This upright carries the lifting head of a benchtop disperser and houses its counterweight. Heights are from its lower end, which stands on a steel foot plate.

The weight is a 50.8 mm square bar, 53.2 mm over its nylon glides. It travels between 3 and 670 mm, and the chain eye on top of it reaches 688 mm. It must run freely and out of reach of hands.

Its front carries two steel angles, 28 mm wide and 38 mm high, with their top faces at 329 and 690 mm. Its back carries a 36 mm high steel arm, centred at 441 mm. A sheet cap closes the top and reaches 2 mm above it; two M4 screws hold it from behind, 14 mm either side of centre and 8 mm below the top. The chain wheels' side plates pass over the cap at 696.8 mm.

The head's 87 N and a 200 N push act 209 mm ahead of the centre line. Yearly need: 400.

A square tube is guide housing, guard and structure in one. I chose S235 tube, 60.3 mm square with a 3 mm wall, sawn to length. The angles, arm and foot weld straight onto it, and it is powder-coated afterwards.

The weight sets the section. The opening is 54.3 mm, which leaves the glides 1.1 mm of play in all before coating. That holds only for a smooth bore at nominal size. Ordinary welded tube has a seam bead inside, often about 1 mm high, and with its sides 0.6 mm under size and its wall 0.3 mm over, the opening is only 60.3 − 0.6 − 2 × 3.3 = 53.1 mm: the weight would jam. So the tube must be ordered with its inner bead removed, and a gauge 53.8 mm square, its corners chamfered 5 mm, must pass right through it after welding and before coating. Strength follows with plenty to spare: 287 N × 0.209 m = 60 N m, and on a section modulus of 11,900 mm³ that is 5 MPa.

The 6 mm outside corners leave flats about 48 mm wide, so a 28 mm angle has 10 mm on each side for its weld.

The length is 694 mm. That encloses the chain eye at its highest, 688 mm, backs the upper angle over its full height, and keeps the cap 0.8 mm under the chain wheels' side plates.

Two M4 threads in the back wall take the cap's screws. The 3 mm wall gives them about four turns.

The part in FreeCAD (millimetres):

```python
"""Column."""

import FreeCAD as App
import Part
from FreeCAD import Vector

TUBE = 60.325
TUBE_WALL = 3
TUBE_R = 6
COLUMN_L = 694
CAP_SCREW_X, CAP_SCREW_DOWN = 14, 8


def rounded_bar(size, radius):
    """A square bar on the z axis with its long edges rounded."""
    bar = Part.makeBox(size, size, COLUMN_L, Vector(-size / 2, -size / 2, 0))
    long_edges = [e for e in bar.Edges if abs(e.Length - COLUMN_L) < 1e-6]
    return bar.makeFillet(radius, long_edges)


column = rounded_bar(TUBE, TUBE_R).cut(rounded_bar(TUBE - 2 * TUBE_WALL, TUBE_R - TUBE_WALL))

screw_holes = [
    Part.makeCylinder(2, TUBE_WALL + 2, Vector(x, TUBE / 2 + 1, COLUMN_L - CAP_SCREW_DOWN), Vector(0, -1, 0))
    for x in (-CAP_SCREW_X, CAP_SCREW_X)
]
column = column.cut(screw_holes)

result = column
Part.show(result)
```
